Spring-opened snips need a thumb-operated latch to hold them shut in a pouch. It swings on one pin and catches a second. All distances are from the first pin's centre.

- First pin: 6.28 mm. Between the handle and its head there is 2.2 mm, of which a spring washer needs 0.7 mm.
- Second pin: a neck of 3.5 mm diameter and 2.5 mm length.
- The neck's centre stands 17.9 mm away at the closing stop and 34.8 mm away fully open. The tips are just closed at 19.4 mm.
- The spring pushes the pins apart with about 40 N.
- A slight squeeze must free the latch, and the thumb then swings it back.
- It must not swing forward past the second pin at any opening.
- It may rest on the neck at half opening, 26 mm away, but must never block a squeeze.
- It gets wet and dusty.

Quantity: 200,000 a year.

A flat plate does all of this, so I stamp it from 1.5 mm C45, temper, tumble and chrome plate it. That thickness fills the 2.2 mm gap together with the washer, and leaves 0.5 mm on each side in the neck.

The notch in the front edge is 4.6 mm wide. Its outer flank lies 21.2 mm from the pivot, so the neck rests there at 19.4 mm. A lip at the mouth stands about 1 mm nearer the pivot. The spring holds the neck behind it, and squeezing toward the 17.9 mm stop frees it.

The end reaches about 34.7 mm. Fully open, the neck's near side is at 33 mm, so the latch still meets it and can't swing past.

A closed eye at the end would lock the tool, so I leave an open seat for the half-open neck. A flat flank holds it against the spring, and on the other side a ramp throws the latch off when the hand squeezes.

The part in FreeCAD (millimetres):

```python
"""Latch."""

import math

import FreeCAD as App
import Part
from FreeCAD import Vector

PIN_HOLE = 6.4
LATCH = [(-7, 7, 6.9), (-7, -5, 3), (-4.5, -7.5, 3), (-2.5, -13.5, 6), (2.5, -16.6, 1.8), (2.5, -21.2, 1.8), (-0.5, -21.2, 1.5),
         (-2.1, -19.8, 0.8), (-3.2, -21, 0.8), (1.8, -25.2, 1.8), (1.8, -27.75, 1.7), (-3.5, -27.75, 3), (-6.4, -29.6, 1),
         (1.8, -36.6, 5), (8.5, -29.5, 10), (7, 7, 6.9)]
LATCH_T = 1.5


def outline(corners):
    """Closed polyline through (x, y, radius) corners, each rounded to its own radius."""
    points = [Vector(x, y, 0) for x, y, _ in corners]
    arcs = []
    for i, (_, _, radius) in enumerate(corners):
        corner = points[i]
        to_prev = (points[i - 1] - corner).normalize()
        to_next = (points[(i + 1) % len(points)] - corner).normalize()
        half = to_prev.getAngle(to_next) / 2
        setback = radius / math.tan(half)
        start = corner + to_prev * setback
        middle = corner + (to_prev + to_next).normalize() * (radius / math.sin(half) - radius)
        end = corner + to_next * setback
        arcs.append((start, middle, end))

    edges = []
    for i, (start, middle, end) in enumerate(arcs):
        edges.append(Part.LineSegment(arcs[i - 1][2], start).toShape())
        edges.append(Part.Arc(start, middle, end).toShape())
    return Part.Wire(edges)


latch = Part.Face(outline(LATCH)).extrude(Vector(0, 0, LATCH_T))
pin_hole = Part.makeCylinder(PIN_HOLE / 2, LATCH_T + 2, Vector(0, 0, -1))

result = latch.cut(pin_hole)
Part.show(result)
```
